A plastic tank of nearly 300 L lies in a tray on a robot's upper frame. The tray comes in two lengths, and this is the longer, front one. Twenty are needed a year.

Distances run forward from the seam between the two, and sideways from the centre line.
- Six 30 mm wide bearers support it at 57, 192, 437, 677, 922 and 1,169 mm.
- The tank and its liquid weigh up to 314 kg over a length of 1,360 mm, ending at 1,189. Its foot is 544 mm wide and its sides lean out to 586 mm at 75 mm up.
- Strap screws, M6, enter both sides at 14, 1,004 and 1,032 mm, 45 mm above the bearers.
- Below the tank: a sump 380 mm wide reaching 26 mm forward, and hose ports at 107 (195 left) and 127 (200 right).
- A sight tube stands at 1,074 on the left.
- Frame screws at 267, 717 and 1,077, 250 to each side, are tightened from above.

The bearers leave at most 217 mm of open span. The tank presses with about 4.2 kPa, which bends a 2.5 mm sheet to some 24 MPa, so plain folded S235 does without ribs.

The tray is 1,197 mm long and 600 mm wide. Its sides and front are folded up 70 mm, and the rear stays open for the seam. At the rim the leaning tank has under 7 mm to each side, so the rim stops it before it can reach the strap nuts, which sit lower where the gap is wider.

Six 8.7 mm holes take clinch nuts for the straps. The floor is cut 16 mm clear round the sump and has 80 mm holes for the two ports, so the tank can shift without loading them. Six 26 mm holes let a socket reach the frame screws. A 38 mm notch in the left wall clears the sight tube.

The model, in OpenSCAD:

```openscad
// Front tray. The origin lies at the seam, on the centre line and the floor's underside; -x is forward and -y is left.
// The x values named below run backward from a point on the robot 577 ahead of the seam, and are shifted by that much.

$fn = 96;
eps = 0.01;

SIDES = [-1, 1];
HALF = 300;  // half the tray's width
LEG_X = [-500, -140, 310, 670];
LEG_BOLT_Y = 250;
FRAME_ACCESS = 26;
TOP_H = 20;
TOP_LOW = 490;
TRAY_X = -620;
TRAY_Z = TOP_LOW + TOP_H;
TRAY_H = 70;
TRAY_T = 2.5;
NOTCH_W = 38;
NOTCH_Z = 533;
SIGHT_X = -497;
SUMP_X = 627;
SUMP_L = 152;
SUMP_W = 380;
SUMP_R = 20;
SUMP_PLAY = 16;
BYPASS_AT = [470, -195];
JET_AT = [450, 200];
PORT_ROOM = 80;
STRAP_X = [-441, 577];
STRAP_SCREWS = 28;
STRAP_SCREW_Z = 555;
CLINCH_SHANK = 8.7;

BEND = 2 * TRAY_T;  // outer radius of the bends
length = STRAP_X[1] - TRAY_X;
screws_x = [
    STRAP_X[0] - STRAP_SCREWS / 2,
    STRAP_X[0] + STRAP_SCREWS / 2,
    STRAP_X[1] - STRAP_SCREWS / 2
];

function arc(r, from, to, steps = 24) =
    [for (i = [0:steps]) let (a = from + (to - from) * i / steps) [r * cos(a), BEND + r * sin(a)]];

// A flange folded up toward +x, centred along y, with its bend starting at x = 0.
module flange(l) {
    rotate([90, 0, 0])
        linear_extrude(l, center = true)
            polygon(concat(
                [[-1, 0]],
                arc(BEND, -90, 0),
                [[BEND, TRAY_H], [TRAY_T, TRAY_H]],
                arc(BEND - TRAY_T, 0, -90),
                [[-1, TRAY_T]]
            ));
}

// A sheet on z = 0 with a flange on each side but the seam's.
module pan() {
    floor_l = length - BEND;
    floor_w = 2 * (HALF - BEND);
    translate([-floor_l, -floor_w / 2, 0])
        cube([floor_l, floor_w, TRAY_T]);
    translate([-floor_l, 0, 0])
        rotate(180)
            flange(floor_w);
    for (s = SIDES)
        translate([-floor_l / 2, s * floor_w / 2, 0])
            rotate(s * 90)
                flange(floor_l);
}

module floor_openings() {
    translate([SUMP_X, 0])
        offset(r = SUMP_R)
            square([SUMP_L + 2 * SUMP_PLAY - 2 * SUMP_R, SUMP_W + 2 * SUMP_PLAY - 2 * SUMP_R], center = true);
    for (p = [BYPASS_AT, JET_AT])
        translate(p)
            circle(d = PORT_ROOM);
    for (x = LEG_X, s = SIDES)
        translate([x, s * LEG_BOLT_Y])
            circle(d = FRAME_ACCESS);
}

difference() {
    pan();
    translate([-STRAP_X[1], 0, 0]) {
        translate([0, 0, -eps])
            linear_extrude(TRAY_T + 2 * eps)
                floor_openings();
        for (x = screws_x)
            translate([x, 0, STRAP_SCREW_Z - TRAY_Z])
                rotate([90, 0, 0])
                    cylinder(d = CLINCH_SHANK, h = 2 * HALF + 2 * eps, center = true);
        translate([SIGHT_X - NOTCH_W / 2, -HALF - eps, NOTCH_Z - TRAY_Z])
            cube([NOTCH_W, TRAY_T + 2 * eps, TRAY_H - (NOTCH_Z - TRAY_Z) + eps]);
    }
}
```
